- Keeps sparks and radiant heat from an 80 A plasma torch off the carriage's side wall, behind which the electronics sit.
- Datum: y from the carriage's middle toward the rear, z from the floor.
- Wall: y -195 to 195, bottom at z 62, top at 325. Its front slopes up at 32 degrees from z 195 at y -195.
- M4 threads in the wall at y -136 and 60, z 106 and 180.
- A boom slides out through the wall at y 126 to 162, z 255 to 305. Screw heads on its front side reach y 109.8.
- With the boom drawn in, the lifter's side stops 39 from the wall; leave 20 for fingers.
- Rubber pads 10 high stand on the wall at (178, 150) and (60, 280).
- 300 a year.

An air gap insulates better than a thicker wall, so this is a separate 2 mm steel sheet on four 12 mm spacers. Sheet and gap take 14 of the 39 mm, which leaves 25 mm to the lifter. Air can rise behind it, because all edges stay open.

It is flat and laser-cut, then powder coated. The outline covers the wall's full length from z 68 upward and follows the console's slope at the front, up to z 304. At the rear corner a notch begins at y 108 and z 244. It clears the boom's underside by 11 mm and the passing screw heads by 1.8 mm.

The four 4.5 mm holes match the wall's threads, so the rear 135 mm hangs free. A hand pushing there bends the sheet 2 mm before it meets a pad, so it needs no folded stiffening. Corners are rounded to 3 mm.

CAD program (FreeCAD, mm):

```python
"""Heat shield, drawn flat: x here is the brief's y, y is its z, and z points away from the wall; the spacers bear on z = 0."""

import math
import FreeCAD as App
import Part
from FreeCAD import Vector

BOTH = (-1, 1)
CLEAR = {3: 3.4, 4: 4.5, 5: 5.5, 6: 6.6, 8: 8.4}  # clearance holes


def grid(half_x, half_y, x=0, y=0):
    return [(x + i * half_x, y + j * half_y) for i in BOTH for j in BOTH]


WHEEL_W = 14
PIN_COLLAR = 12
CASE_L = 390
CASE_FRONT = 195
SHEET = 2
SLOPE = 32
BOOM_Z = 280
BOOM_SHAFT_Z = -17
DECK_Z = BOOM_Z + BOOM_SHAFT_Z - WHEEL_W / 2 - PIN_COLLAR
NOTCH_Y = 108
SHIELD_LOW = 68
SHIELD_TOP = 304
SHIELD_SCREWS = grid(98, 37, -38, 143)

end = CASE_L / 2
knee = (SHIELD_TOP - CASE_FRONT) / math.tan(math.radians(SLOPE)) - end
points = [(-end, SHIELD_LOW), (end, SHIELD_LOW), (end, DECK_Z), (NOTCH_Y, DECK_Z), (NOTCH_Y, SHIELD_TOP), (knee, SHIELD_TOP), (-end, CASE_FRONT)]
outline = Part.makePolygon([Vector(x, y, 0) for x, y in points + points[:1]])
shield = Part.Face(outline).extrude(Vector(0, 0, SHEET))
corners = [e for e in shield.Edges if e.BoundBox.ZLength > SHEET / 2]
shield = shield.makeFillet(3, corners)
holes = [Part.makeCylinder(CLEAR[4] / 2, SHEET + 2, Vector(x, y, -1)) for x, y in SHIELD_SCREWS]
shield = shield.cut(Part.makeCompound(holes))

result = shield
Part.show(result)
```
